This fixed stub carries a driven, steered wheel of a yard tractor: 39 kN at 85 mm from the knuckle's face, which is the datum, plus 20 kN sideways at the tyre's foot, 500 below the axis. It is centred in the knuckle's 90 mm bore and carries two tapered roller bearings 32018 X with their backs at 49 and 137, a 110 mm shaft seal from 31 to 43, a ring gear from 137 to 168 that puts 3.7 kN m into an involute spline (module 1.5, 57 teeth, 25°), then an MB 16 washer and a KM 16 nut, while a 45 mm drive shaft turns inside it on a 52 × 20 needle bearing behind a 62 × 8 seal. A brake disc with a 232 mm bore turns round its root, a sun gear starts at 187, and 160 are needed a year.

Bending decides the material. At the inner bearing's shoulder the moment is 20 × 0.5 + 39 × 0.036 = 11.4 kN m. A 90 mm journal with a 50 mm bore then sees about 176 MPa, reversing as the vehicle turns left and right, so the spindle is turned from quenched and tempered 42CrMo4. The stress peaks in the corner between journal and shoulder, and a crack could start there if it were sharp. That corner therefore has a radius of 1.5, which the bearing's own chamfer of 2 clears.

The flange is 226 mm across, which clears the disc by 3, and 25 thick. A radius of 6 at its root ends where the seal's land begins. Eight M12 screws on a 200 mm circle hold it: at 60 kN each they grip 8 × 60 × 0.15 × 0.1 = 7.2 kN m, against 3.7 from the gear.

The spline is 19 long. Its flanks bear about 25 MPa if all teeth share, or 40 if six in ten do. A neck of 81 mm lets the hob run out before the journal. Behind the M80 × 2 thread lies a relief, and a keyway holds the washer's tongue.

The part in CadQuery (millimetres):

```python
"""Spindle. z runs outward along the wheel's axis from the kingpin's axis; the knuckle's face is at z = 90."""

import math
import cadquery as cq

KNUCKLE_U = (64, 90)
HUB_BEARING, HUB_BEARING_U = (90, 140, 32), (139, 195)  # 32018 X
NEEDLE_BEARING = (45, 52, 20)
SHAFT_SEAL = (45, 62, 8)
TIGHT = 0.04
NEEDLE_SEAT = round(NEEDLE_BEARING[1] - TIGHT, 2)
OUTER_CONE_U, NUT_U = HUB_BEARING_U[1] + HUB_BEARING[2], 258  # the ring gear lies between the cone and the nut's washer, clear of both shoulders, so that the nut sets the bearings
SPINDLE_FLANGE_U, SPINDLE_BOLT_R, SPINDLE_THREAD, SPINDLE_U = 115, 100, 80, (OUTER_CONE_U - 3, NUT_U - 2, 276)  # journal, spline and thread end here
SPLINE, SPLINE_L = (1.5, 57, 25), 19  # module, teeth and pressure angle: 40 MPa on the flanks at 3.7 kN m
KEYWAY = (10.2, 34, 3)
SEAL_LAND_R, SPINDLE_FILLET, HUB_SEAL_W = 55, 6, 12
JOURNAL_FILLET = 1.5  # at the inner bearing's shoulder, where bending peaks; the bearing's chamfer of 2 clears it
HUB_U = (SPINDLE_FLANGE_U + SPINDLE_FILLET, 295)
CLEAR = {5: 5.5, 6: 6.6, 8: 9, 10: 11, 12: 13.5, 14: 15.5, 16: 17.5, 20: 21}


def chamfered(profile):
    """A turned profile (r, z), with a chamfer at each corner that has a third number."""
    points = []
    for before, corner, after in zip(profile[-1:] + profile[:-1], profile, profile[1:] + profile[:1]):
        here = cq.Vector(*corner[:2])
        cuts = [here + (cq.Vector(*other[:2]) - here).normalized() * corner[2] for other in (before, after)] if len(corner) > 2 else [here]
        points += [(round(p.x, 4), round(p.y, 4)) for p in cuts]
    return points


def turn(profile):
    """Revolves a profile about z."""
    return cq.Workplane("XZ").polyline(chamfered(profile)).close().revolve(360, (0, 0, 0), (0, 1, 0))


def involute_teeth(sketch, module, teeth, pressure_angle):
    """Adds the outline of a hobbed spline to the open sketch, with a tooth on x."""
    pitch_r, angle = module * teeth / 2, math.radians(pressure_angle)
    radii = [pitch_r - 1.25 * module, pitch_r, pitch_r + module]
    involute = lambda a: math.tan(a) - a
    half_tooth = lambda r: math.pi / 2 / teeth + involute(angle) - involute(math.acos(pitch_r * math.cos(angle) / r))
    flank = lambda k, s: [(r * math.cos(a), r * math.sin(a)) for r in radii[::-s] for a in [2 * math.pi * k / teeth + s * half_tooth(r)]]
    flanks = [flank(k, s) for k in range(teeth) for s in (-1, 1)]
    sketch = sketch.moveTo(*flanks[0][0]).threePointArc(*flanks[0][1:])
    for start, middle, end in flanks[1:]:
        sketch = sketch.lineTo(*start).threePointArc(middle, end)
    return sketch.close()


KNUCKLE_BORE = 90
JOURNAL_R = HUB_BEARING[0] / 2 - 0.015
SPINDLE_PILOT_U, RELIEF = KNUCKLE_U[1] - 10, (77, 4)  # the relief behind the M80 x 2 thread
NEEDLE_U = SPINDLE_PILOT_U + SHAFT_SEAL[2] + 1
SPLINE_U, SPLINE_ROOT, SPLINE_TIP = SPINDLE_U[1] - SPLINE_L, *(SPLINE[0] * (SPLINE[1] / 2 + k) for k in (-1.25, 1))
RUN_OUT_R, KEYWAY_U = SPLINE_ROOT - 0.375, SPINDLE_U[1] + 0.5  # the hob runs out between the spline and the journal
SPINDLE = [(SHAFT_SEAL[1] / 2, SPINDLE_PILOT_U, 1), (KNUCKLE_BORE / 2 - 0.02, SPINDLE_PILOT_U, 1), (KNUCKLE_BORE / 2 - 0.02, KNUCKLE_U[1]), (113, KNUCKLE_U[1], 1), (113, SPINDLE_FLANGE_U, 1),
           (SEAL_LAND_R, SPINDLE_FLANGE_U), (SEAL_LAND_R, HUB_U[0] + HUB_SEAL_W), (SEAL_LAND_R - 2.5, HUB_BEARING_U[0]), (JOURNAL_R, HUB_BEARING_U[0]), (JOURNAL_R, SPINDLE_U[0], 0.7),
           (RUN_OUT_R, SPINDLE_U[0]), (RUN_OUT_R, SPLINE_U), (SPLINE_TIP, SPLINE_U), (SPLINE_TIP, SPINDLE_U[1]), (RELIEF[0] / 2, SPINDLE_U[1]),
           (RELIEF[0] / 2, SPINDLE_U[1] + RELIEF[1]), (SPINDLE_THREAD / 2, SPINDLE_U[1] + RELIEF[1]), (SPINDLE_THREAD / 2, SPINDLE_U[2], 1.5),
           (25, SPINDLE_U[2], 1), (25, NEEDLE_U + NEEDLE_BEARING[2]), (NEEDLE_SEAT / 2, NEEDLE_U + NEEDLE_BEARING[2]), (NEEDLE_SEAT / 2, NEEDLE_U, 0.5), (SHAFT_SEAL[1] / 2, NEEDLE_U)]


def make_spindle():
    part = turn(SPINDLE)
    part = part.edges().filter(lambda e: e.geomType() == "CIRCLE" and abs(e.radius() - SEAL_LAND_R) + abs(e.Center().z - SPINDLE_FLANGE_U) < 0.01).fillet(SPINDLE_FILLET)
    part = part.edges().filter(lambda e: e.geomType() == "CIRCLE" and abs(e.radius() - JOURNAL_R) + abs(e.Center().z - HUB_BEARING_U[0]) < 0.01).fillet(JOURNAL_FILLET)
    # the ring gear's torque goes into this spline
    spaces = involute_teeth(cq.Workplane("XY", origin=(0, 0, SPLINE_U)).circle(JOURNAL_R), *SPLINE).extrude(SPLINE_L)
    keyway = (
        cq.Workplane("XY", origin=(KEYWAY[1] + 10, 0, KEYWAY_U))
        .rect(20, KEYWAY[0])
        .extrude(SPINDLE_U[2] - KEYWAY_U)
        .edges("|Z")
        .fillet(KEYWAY[2])
    )
    screws = cq.Workplane("XY").polarArray(SPINDLE_BOLT_R, 22.5, 360, 8).circle(CLEAR[12] / 2).extrude(SPINDLE_U[0])
    return part.cut(spaces).cut(keyway).cut(screws)


result = make_spindle()
```
